- Spreads the load of a short post on to a thin slide tube, to which it is fixed for good.
- The tube is nickel silver, 13.5 mm outside, with a wall of about 0.75 mm. Its bore is already finished, so it mustn't be heated to brazing temperature.
- The post stands square to the tube. Its end is about 3.2 mm across and hollowed to a radius of 7.65 mm about the tube's axis.
- Load: 25 N along the tube, acting at the middle of the post, 3 mm from the tube's skin.
- Polished and lacquered in place, then handled daily.
- Four per horn, 6,000 a year.

Because the tube can't be brazed, this joint has to be soft solder, and soft solder needs area. On the post's bare end, 25 N × 3 mm would give 75 / 3.2 = 23 MPa, too much for it. An oval of 7 mm along the tube and 10 mm across brings that down to 75 / 48 = 1.6 MPa.

The flange is cut from 0.8 mm brass C260 sheet and pressed to a 6.8 mm inside radius, which leaves 0.05 mm for solder. Its outside is then at 7.6 mm, with the same gap under the post. The post is silver-brazed on first, away from the tube, and that joint stays solid during soldering.

One thickness throughout means a single flat cut and one forming stroke. The oval has no corners to catch a polishing cloth.

The model, in FreeCAD:

```python
"""Stay flange."""

import FreeCAD as App
import Part
from FreeCAD import Vector

GAP = 0.05
OUTER_D = 13.5  # the nearest stock tube
FLANGE_T = 0.8

r, length, width = OUTER_D / 2, 7, 10

# drawn towards -X, which puts the cylinder seams at the bottom, clear of the flange
start, axis = Vector(length, 0, -r), Vector(-1, 0, 0)
tube = Part.makeCylinder(r + GAP + FLANGE_T, 2 * length, start, axis).cut(
    Part.makeCylinder(r + GAP, 2 * length, start, axis)
)

ellipse = Part.Ellipse(
    Vector(0, width / 2, -r), Vector(-length / 2, 0, -r), Vector(0, 0, -r)
)
flange = (
    Part.Face(Part.Wire(ellipse.toShape()))
    .extrude(Vector(0, 0, r + 2 * FLANGE_T))
    .common(tube)
)

result = flange
Part.show(result)
```
